Design the cap that closes the rear bearing bore of a grinding spindle and guards the disc spinning behind it. All distances in mm, outward from the cover face it seats on.

The cover has a 55.02 bore and four M4 tapped holes on a 66 circle at 45°. The bearing's outer ring ends 6 inside the face and must stay free to move 0.5 outward. A bought lip seal, 47 outside and 7 wide, runs on a 36 sleeve, which lies between 6 inside the face and 4.5 outside it.

The disc is 76.2 across and spins at up to 3,600 rpm between 12.5 and 22 out; its hub is 36 across. Two screws in its rim, 18.3 out, are tightened with a 2 mm key after everything is fitted.

Coolant splashes this end, and whatever enters must run out below. 200 a year.

Everything here is concentric, so the cap is turned from 42CrMo4, then drilled.

The spigot is 5 mm long, which leaves the outer ring 1 mm of travel. It carries an O-ring groove outside and the 47 mm seal seat inside, open to the bearing side so the seal presses straight in. In front of the seal, a 42 mm chamber catches what passes the 37 mm throat and drains through a 2.5 mm hole below.

The skirt is bored 77.2 mm, 0.5 mm clear of the disc all round. It reaches 24 mm out, 2 mm past the disc. A 4.6 mm hole at its lowest point drains it and lets the key reach each locking screw in turn.

The M4 heads sit in counterbores 4.5 mm deep. Standing proud, they would strike the disc, which runs only 0.5 mm away.

The part in FreeCAD (millimetres):

```python
"""Rear cap. Z = 0 is the skirt's floor, 12 outside the cover face; +Z points into the cover, and -Y is down."""

import FreeCAD as App
import Part
from FreeCAD import Vector

INCH = 25.4
EDGE = 0.5  # broken edges
TURNED_PLAY = 0.06
M3 = (3, 0.5, 2.5)
OD = 55
SEAL_BORE = 36
SEAL_D = 47
SEAL_EDGE = 0.3
GROOVE_W = 2.15
GROOVE_DEPTH = 1.15
GROOVE_AT = 1.5
TUBE_D = 3 * INCH
CAP_T, SHROUD_T, GAP = 12, 9.5, 0.5
CAP_SPIGOT, FLOAT = 6, 1  # the rear cap stays clear of its outer rings
CAP_CIRCLE = 66
CAP_SCREWS = 4
CAP_ANGLE = 45
CAP_HOLE = 4.5
CAP_HEAD_HOLE = 7.5
CAP_HEAD_DEPTH = 4.5
CHAMBER_D = 42
CHAMBER_FROM = 3.5
CHAMBER_TO = 9.5
SKIRT_D, SKIRT_L = 83, 12  # the rear cap's skirt guards the shroud that spins in it
LOCK_Z = 3.7
LOCK_HOLE = 4.6
VENT_Z = (CHAMBER_FROM + CHAMBER_TO) / 2


def corner(d, z, way, size=EDGE):
    """Chamfer of an outside diameter that begins (way 1) or ends (way -1) at z."""
    return [(d - 2 * size, z), (d, z + way * size)][::way]


def mouth(d, z, way, size=EDGE, length=None):
    """Chamfer of a bore that begins (way 1) or ends (way -1) at z."""
    return [(d + 2 * size, z), (d, z + way * (length or size))][::way]


def groove(d, z, width, depth):
    """Section of a groove in the diameter d; in a bore the depth is negative."""
    return [(d, z), (d - 2 * depth, z), (d - 2 * depth, z + width), (d, z + width)]


def turned(outside, inside=()):
    points = [Vector(d / 2, 0, z) for d, z in [*outside, *inside[::-1]]]
    profile = Part.Face(Part.makePolygon(points + points[:1]))
    return profile.revolve(Vector(0, 0, 0), Vector(0, 0, 1), 360)


def radial(d, z):
    """A hole from the axis out through the rim, toward -Y."""
    return Part.makeCylinder(d / 2, SKIRT_D, Vector(0, 0, z), Vector(0, -1, 0))


THROAT_D, SKIRT_BORE = SEAL_BORE + 2 * GAP, TUBE_D + 2 * GAP
CAP_GROOVE = groove(OD, CAP_T + GROOVE_AT, GROOVE_W, GROOVE_DEPTH)
KEYHOLE_Z = LOCK_Z - SHROUD_T - GAP

end = CAP_T + CAP_SPIGOT - FLOAT
outside = [
    *corner(SKIRT_D, -SKIRT_L, 1),
    *corner(SKIRT_D, CAP_T, -1),
    (OD - TURNED_PLAY, CAP_T),
    *corner(OD - TURNED_PLAY, end, -1),
]
inside = [
    *mouth(SKIRT_BORE, -SKIRT_L, 1),
    (SKIRT_BORE, 0),
    (THROAT_D, 0),
    (THROAT_D, CHAMBER_FROM),
    (CHAMBER_D, CHAMBER_FROM),
    (CHAMBER_D, CHAMBER_TO),
    (SEAL_D, CHAMBER_TO),
    *mouth(SEAL_D, end, -1, SEAL_EDGE, 0.8),
]
cap = turned(outside, inside).cut(turned(CAP_GROOVE))

for i in range(CAP_SCREWS):
    angle = CAP_ANGLE + i * 360 / CAP_SCREWS
    place = App.Rotation(Vector(0, 0, 1), angle).multVec(Vector(CAP_CIRCLE / 2, 0, 0))
    cap = cap.cut(Part.makeCylinder(CAP_HEAD_HOLE / 2, CAP_HEAD_DEPTH, place))
    cap = cap.cut(Part.makeCylinder(CAP_HOLE / 2, CAP_T, place))

cap = cap.cut(radial(M3[2], VENT_Z))  # drains the chamber behind the throat
cap = cap.cut(radial(LOCK_HOLE, KEYHOLE_Z))  # drains the skirt, and lets a key reach the locking screws

result = cap
Part.show(result)
```
